Needed: the underside of a small robot's body, 20,000 a year. It keeps fingers off the drive (no 5 mm rod may pass) and lets the motor breathe.

Datum: on the centre line under the crankshaft, x sideways, y backward. The floor lies between z = -15.5 and -12.5 below the shaft. Front and back walls stand at y = -15 to -12 and 12 to 15, each with a tab 15 mm long and 3 mm deep pointing down on the centre line. Side panels stand at x = ±17 to ±20; behind y = -10 they reach down to -15.5, in front of it they end at -12.5. The chest plate starts at y = -18 and the battery holder at y = 15.

Two things dip to floor level: a yoke at x = -12.4 to -9.4, within y = ±9.1 and down to z = -15, and a fixed motor lug at x = ±1.3, y = ±2.5, down to -15.5.

The floor has to let air and two drive parts in while it keeps a 5 mm rod out. I cut it by laser from 3 mm plywood, so it fills the height between the walls' edge and the bottom of the body.

Five slots, 3.8 x 19 mm, do all of this. At a pitch of 5.45 mm, the outer one falls on the yoke and the middle one on the motor's lug. The yoke has 0.4 mm on each side and at each end. The webs between the slots are 1.65 mm wide, enough for a cover that carries nothing.

The walls' 15 mm tabs go into slots 14.9 mm long, which hold the floor by their ends without screws. The rear slot is open at the back, where the battery holder begins.

In front of y = -10 the floor widens to 40 mm and passes under the side panels; behind that it is 34 mm wide and fits between them.

The model, in build123d:

```python
"""Floor. Its underside lies at z = 0 here, which is 15.5 below the crankshaft; x and y are the body's."""

from build123d import *

PLY = 3  # the sheet is bought sanded to 2.9 to 3.0; slots are this wide, and grip a tab by its cut ends only
GRIP = 0.1  # a tab is this much longer than its slot; the kerf is set on a gauge for each batch
END_PLAY = 0.1  # beside each piece on a shaft
TORSO_W = 40
WALL_Y = 12  # inner faces of the front and back walls
SIDE_FRONT = -18
INSIDE_X = TORSO_W / 2 - PLY
END_TAB = 15  # the walls' tabs in lid and floor
FLOOR_FINGER_END = -10  # the floor's fingers under the sides
BOX_T = 18.6
YOKE_X = -BOX_T / 2 - END_PLAY - PLY
HOLDER_Y = WALL_Y + PLY
FLOOR_SLOT = (3.8, 19)  # too narrow for a finger; the yoke and the gearbox's lug dip into two of the five


def patch(xs, ys, mode=Mode.ADD, r=0):
    """A rectangle between two x and two y, in the open sketch."""
    with Locations((sum(xs) / 2, sum(ys) / 2)):
        w, h = abs(xs[1] - xs[0]), abs(ys[1] - ys[0])
        RectangleRounded(w, h, r, mode=mode) if r else Rectangle(w, h, mode=mode)


def about(middle, width):
    return (middle - width / 2, middle + width / 2)


def tight(span):
    """The slot that grips a tab of this span."""
    return about(sum(span) / 2, abs(span[1] - span[0]) - GRIP)


WALL_SPANS = [(-WALL_Y - PLY, -WALL_Y), (WALL_Y, WALL_Y + PLY)]

with BuildPart() as part:
    with BuildSketch():
        patch(about(0, 2 * INSIDE_X), (SIDE_FRONT, HOLDER_Y))
        patch(about(0, TORSO_W), (SIDE_FRONT, FLOOR_FINGER_END))
        for span in WALL_SPANS:
            patch(tight(about(0, END_TAB)), span, Mode.SUBTRACT)
        with GridLocations(-(YOKE_X + PLY / 2) / 2, 0, 5, 1):
            Rectangle(*FLOOR_SLOT, mode=Mode.SUBTRACT)
    extrude(amount=PLY)

result = part.part
```
